- Closes one side of a print unit over its circuit board and ink dampers. It comes off for service without disturbing the panels beside it.
- Datum: the unit's lower front corner; x to the rear, z up.
- Beside it: a fixed panel, 1.5 thick, ends at x 57 and z 22; a door starts at x 300.4. Faces should be flush.
- Top: the unit's roof at z 162. From x 57 to 104 the nose is higher, and a roof strip lies at z 195.
- Behind it: an aluminium roof plate, z 154 to 162, from x 92 on, that can be tapped; and a steel lip, z up to 34, that can take M3 nuts.
- Ink mist, solvent wipes, rough handling, bare hands.
- Stray UV light must stay inside.
- 100 a year.

Solvent and knocks speak against paint, so the cover is bare stainless 304, brushed. It is 1.5 mm thick, to lie flush with the panel beside it. A flat laser-cut blank needs no tool, which suits 100 a year.

The outline follows the opening with a 0.4 mm seam: x 57.4 to 300, z 22.4 to 162. A raised corner, up to z 198 and back to x 104, closes the side of the nose in the same piece. There are no vents, so light can leave only through the narrow seams. Left plain, the front, rear and top seams would be straight 0.4 mm slits, open behind for most of their length. So the raised corner laps the whole edge of the roof strip, which is 3 mm thick and ends 0.2 mm inside the cover. That gap is 3 mm deep, and lets out only light that runs almost along the cover.

A strip of the same stainless, 10 mm wide and 0.5 mm thick, backs the rear seam between the lip and the roof plate. It is glued behind the cover's rear edge with epoxy, half its width past the edge; spot welds would mark the brushed face. The fixed panel's designer is asked for a like strip, glued behind that panel's edge at x 52 to 62, z 34.4 to 194.6; without it the front seam stays open. To fit, both strips end 0.4 mm short of the parts above and below them. This leaves four pinholes, 0.4 mm square: 0.64 mm2 in all, against 112 mm2 (281 x 0.4) for the two seams without strips.

Five M3 screws hold it. Three go into the middle of the roof plate's edge at z 158, and two into the lip at z 28, where the cover overlaps the lip by 11.6 mm. That lap also blocks light along the lower seam.

The cover has no folds, but its strip reaches 4.6 mm behind the door. So it swings out at the front first, and is then drawn forward; the panels beside it stay on, and the door still comes off by itself. Brushing breaks the cover's edges by 0.2 mm for bare hands, and the thin strip's by 0.1 mm.

The part in build123d (millimetres):

```python
"""Side cover. x and z count from the unit's lower front corner, y from the unit's middle; the outer face lies at y -40."""

from collections import Counter
from dataclasses import dataclass, replace
from build123d import *

Y = Vector(0, 1, 0)
Z = Vector(0, 0, 1)
PITCH = {3: 0.5, 4: 0.7, 5: 0.8, 6: 1.0, 8: 1.25, 10: 1.0}  # M10 is the fine thread of hose fittings
CLEARANCE = {3: 3.4, 4: 4.5, 5: 5.5, 6: 6.6}
COUNTERBORE = {3: 6, 4: 8, 5: 10, 6: 11}
SUNK_HEAD = 2.24  # ISO 10642, in diameters
DRILL_POINT = 0.3  # of a 118 degree drill, in diameters
REAMING_STOCK = 0.2
SHEET = 1.5
PLATE = 3  # the roof strip's thickness
EDGE_BREAK = 0.2  # on cut edges that a hand meets
UNIT_W = 80
UNIT_H = 162
NOSE_L = 104
NOSE_H = 195
SPINE_T = 8
TRAY_LIP = 34
COVER_X, DOOR_X, DOOR_Z, SEAM = 57, (300, 450), 22, 0.4
STRIP_REACH, STRIP_T = 5, 0.5  # the light strip's reach to each side of the cover's rear edge, and its thickness
PANEL_TOP_SCREWS = (470,)
COVER_TOP_SCREWS, COVER_LOW_SCREWS = (125, 215, 285), (80, 280)
DOOR_SCREWS = (330, 425)
INSIDE = UNIT_W / 2 - SHEET
SPINE_Z = UNIT_H - SPINE_T
CUT = Mode.SUBTRACT
HERE = Location()


def frame(origin, z=Z, x=None):
    return Plane(origin, x_dir=x, z_dir=z).location


def point(place, p=(0, 0, 0)):
    return (place * Location(Vector(p))).position


def way(place, direction):
    return point(place, direction) - point(place)


def middle(span):
    return (span[0] + span[1]) / 2


def length(span):
    return span[1] - span[0]


def side_plane(y):
    """A sketch plane at y, with the sketch's axes along x and z."""
    return Plane.XZ.offset(-y)


@dataclass(frozen=True)
class Holes:
    """Like holes that enter at `places` and run `along`; `size` is their screw's thread."""
    d: float
    along: Vector
    depth: float
    places: list
    size: int = 0
    tap: bool = False
    blind: bool = False
    counter: float = 0
    sunk: bool = False
    reamed: bool = False

    @property
    def drill_d(self):
        if self.reamed:
            return round(self.d - REAMING_STOCK, 1)
        return round(self.d - PITCH[self.size] + 0.01, 1) if self.tap else self.d

    @property
    def drill_depth(self):
        return self.depth + 3 * PITCH[self.size] if self.tap and self.blind else self.depth

    def moved(self, place):
        return replace(self, along=way(place, self.along), places=[point(place, p) for p in self.places])

    def within(self, place):
        return self.moved(place.inverse())

    def seats(self, *places, deeper=0):
        """Where the screws' heads bear, on each of the piece's copies."""
        return [place * frame(Vector(p) + self.along * (self.counter + deeper), -self.along) for place in places or [HERE] for p in self.places]

    def mate(self, depth, blind=True):
        """The tapped holes that lie behind these clearance holes."""
        return tapped(self.size, self.along, depth, [Vector(p) + self.along * self.depth for p in self.places], blind)


def clear(size, along, depth, places, **more):
    return Holes(CLEARANCE[size], along, depth, places, size, **more)


def tapped(size, along, depth, places, blind=True):
    return Holes(size, along, depth, places, size, True, blind)


def drill(*sets):
    for holes in sets:
        r, core = holes.d / 2, holes.drill_d / 2
        mouth = [(r, 0)]
        if holes.counter:
            mouth = [(COUNTERBORE[holes.size] / 2, 0), (COUNTERBORE[holes.size] / 2, holes.counter), (r, holes.counter)]
        if holes.sunk:
            mouth = [(SUNK_HEAD * holes.size / 2, 0), (r, SUNK_HEAD * holes.size / 2 - r)]
        pilot = [(core, holes.depth), (core, holes.drill_depth)] if holes.tap and holes.blind else []
        tip = holes.drill_depth + holes.blind * DRILL_POINT * holes.drill_d
        with BuildPart() as tool:
            turned((0, 0), *mouth, (r, holes.depth), *pilot, (0, tip))
        with Locations(*[frame(p, holes.along) for p in holes.places]):
            add(tool.part, mode=CUT)


def turned(*outline, mode=Mode.ADD):
    """Revolves an outline of (radius, z) about Z."""
    with BuildSketch(Plane.XZ) as half:
        Polygon(*outline, align=None)
    revolve(half.sketch, Axis.Z, mode=mode)


def patch(us, vs, radius=0, mode=Mode.ADD):
    """A rectangle in the open sketch, by its limits."""
    with Locations((middle(us), middle(vs))):
        if radius:
            RectangleRounded(length(us), length(vs), radius, mode=mode)
        else:
            Rectangle(length(us), length(vs), mode=mode)


def break_edges(panel, size, t=SHEET):
    """A panel's cut edges as the brushes leave them, broken on both sides except in the notches beside bends; a size of 0 gives the laser's blank."""
    if size:
        walls = [face for face in panel.faces() if face.area > t * face.outer_wire().length / 2]
        rims = [edge for edge, count in Counter(edge for wall in walls for edge in wall.edges()).items() if count == 1]
        bend_lines = [Axis(line) for wall in walls if wall.geom_type == GeomType.CYLINDER for line in wall.edges().filter_by(GeomType.LINE)]
        chamfer([edge for edge in rims if all((edge.center() - line.position).cross(line.direction).length > 2 * t for line in bend_lines)], size)


def side_screws(side, places):
    return clear(3, -side * Y, SHEET, [(x, side * UNIT_W / 2, z) for x, z in places])


SPINE_MIDDLE = SPINE_Z + SPINE_T / 2
PANEL_TOP_HOLES, COVER_TOP_HOLES, DOOR_TOP_HOLES = (side_screws(-1, [(x, SPINE_MIDDLE) for x in xs]) for xs in (PANEL_TOP_SCREWS, COVER_TOP_SCREWS, DOOR_SCREWS))
COVER_LOW_HOLES, DOOR_LOW_HOLES = (side_screws(-1, [(x, middle((DOOR_Z, TRAY_LIP))) for x in xs]) for xs in (COVER_LOW_SCREWS, DOOR_SCREWS))
edge = EDGE_BREAK

with BuildPart() as strip:  # backs the rear seam, between the lip and the roof plate
    with BuildSketch(side_plane(-INSIDE)):
        patch((DOOR_X[0] - STRIP_REACH, DOOR_X[0] + STRIP_REACH), (TRAY_LIP + SEAM, SPINE_Z - SEAM), 1)
    extrude(amount=-STRIP_T)
    break_edges(strip, edge / 2, STRIP_T)

with BuildPart() as cover:
    with BuildSketch(side_plane(-INSIDE)) as outline:
        patch((COVER_X + SEAM, DOOR_X[0]), (DOOR_Z + SEAM, UNIT_H))
        patch((COVER_X + SEAM, NOSE_L), (UNIT_H, NOSE_H + PLATE))  # laps the roof strip's edge, against stray light
        fillet(outline.vertices(), 1)
    extrude(amount=SHEET)
    break_edges(cover, edge)
    add(strip.part)  # glued on after brushing
    drill(COVER_TOP_HOLES, COVER_LOW_HOLES)

result = cover.part
```
